A rescue quadcopter drops a 0.5 kg float when a 5 mm steel pin is drawn out of its 3 mm cord loop; this body guides the pin and holds the servo that pulls it. Its datum is the cord's centre on the underside of a tray: M3 screws come through at x = ±12, y = ±11 mm; the pin lies along x, 12 mm below the tray, its tip moving from x = −7.5 to +3.6 mm; the servo's shaft is at x = 57 mm at the same depth, its case 29.5 × 14 mm and centred at x = 49.5 mm, with 40 mm long ears whose back is at y = 16.5 mm and screw holes at x = 32 and 67 mm. The cord pulls down with up to 15 N, crews load it with wet gloves, the float needs everything deeper than 30 mm, and 50 a year work in salt spray.

Guide, notch and servo seat must line up, so they belong in one body. Its shape would need a costly mould, and 50 a year don't pay for one. It is sintered from PA12 powder, which salt water doesn't corrode.

A 5 mm flange lies against the tray. With half the servo's 14 mm below it, the shaft comes to the asked 12 mm, and the whole body is 19 mm deep.

The cord enters a 6 mm notch from below, with 2 mm chamfers to find it by feel. It is pushed up until it meets the flange, which leaves 4.5 mm above the pin for a 3 mm cord. Cheeks on both sides carry the pin, so while locked it isn't loaded as a cantilever. The far cheek starts at x = −3 mm and holds 4.5 mm of the tip. The near one, 19 mm long, guides the pin when drawn, with its tip 0.6 mm clear of the notch. The bore is 5.4 mm, loose enough for salt and sand.

Two posts, 10 mm deep, take the servo's ear screws and leave 0.3 mm at each end of its case.

The part in CadQuery (millimetres):

```python
"""Release housing. The float's loop is pushed up the notch until it meets the flange, and the pin passes under it. The servo lies between two posts, its lead free behind them."""

import cadquery as cq

M3_CLEAR = 3.4
RELEASE_SCREWS = (24, 22)
RELEASE_FLANGE = 5
RELEASE_MARGIN = 4
NOTCH_W, NOTCH_LEAD_IN, CHEEK_XS, CHEEK_W = 6, 2, (-9, 22), 11
RELEASE_BORE = 5.4
RELEASE_LEAD_IN = 0.5
RELEASE_FLAT = 0.5
PIVOT_X = 28
CRANK_R = 9
LINK_L = 20
SERVO_CASE = (29.5, 14)
SERVO_MID = -7.5
SERVO_UP = 8
SERVO_EARS = 40
SERVO_HOLES = (-25, 10)
SERVO_PILOT = 1.7
SERVO_PLAY = 0.3
SERVO_POST = 10
HORN_TOP = 17
RELEASE_DROP, RELEASE_H = RELEASE_FLANGE + SERVO_CASE[1] / 2, RELEASE_FLANGE + SERVO_CASE[1]  # the pin's axis, and the underside
SERVO_X, SERVO_Y = PIVOT_X + LINK_L + CRANK_R, HORN_TOP - RELEASE_FLAT
BOTH = (-1, 1)

post_w = (SERVO_EARS - SERVO_CASE[0]) / 2 + 2

flange = (
    cq.Workplane("XY")
    .rect(RELEASE_SCREWS[0] + 2 * RELEASE_MARGIN, RELEASE_SCREWS[1] + 2 * RELEASE_MARGIN)
    .extrude(-RELEASE_FLANGE)
    .union(
        cq.Workplane("XY", origin=(0, -CHEEK_W / 2, 0))
        .rect(SERVO_X + SERVO_HOLES[0], SERVO_Y + SERVO_POST + CHEEK_W / 2, centered=False)
        .extrude(-RELEASE_FLANGE)
    )
    .union(
        cq.Workplane("XY", origin=(0, SERVO_Y - SERVO_UP, 0))
        .rect(SERVO_X + SERVO_MID + SERVO_CASE[0] / 2 + SERVO_PLAY + post_w, SERVO_UP + SERVO_POST, centered=False)
        .extrude(-RELEASE_FLANGE)
    )
    .edges("|Z")
    .fillet(1.5)
    .faces(">Z")
    .workplane(origin=(0, 0, 0))
    .rarray(*RELEASE_SCREWS, 2, 2)
    .hole(M3_CLEAR)
)

cheeks = (
    cq.Workplane("XY", origin=(CHEEK_XS[0], 0, -RELEASE_H))
    .box(CHEEK_XS[1] - CHEEK_XS[0], CHEEK_W, RELEASE_H - RELEASE_FLANGE, centered=(False, True, False))
    .cut(cq.Workplane("XY").box(NOTCH_W, 2 * CHEEK_W, 2 * RELEASE_H))
    .edges("|Y")
    .edges("<Z")
    .chamfer(NOTCH_LEAD_IN)
    .cut(
        cq.Workplane("YZ", origin=(0, 0, -RELEASE_DROP))
        .circle(RELEASE_BORE / 2)
        .extrude(2 * CHEEK_XS[1], both=True)
    )
    .edges("%CIRCLE")
    .edges("not >X")
    .chamfer(RELEASE_LEAD_IN)
)

posts = (
    cq.Workplane("XY", origin=(SERVO_X + SERVO_MID, SERVO_Y + SERVO_POST / 2, 0))
    .pushPoints([(s * (SERVO_CASE[0] / 2 + SERVO_PLAY + post_w / 2), 0) for s in BOTH])
    .rect(post_w, SERVO_POST)
    .extrude(-RELEASE_H)
)

pilots = (
    cq.Workplane("XZ", origin=(SERVO_X, SERVO_Y, -RELEASE_DROP))
    .pushPoints([(x, 0) for x in SERVO_HOLES])
    .circle(SERVO_PILOT / 2)
    .extrude(-SERVO_POST)
)

result = flange.union(cheeks).union(posts).cut(pilots)
```
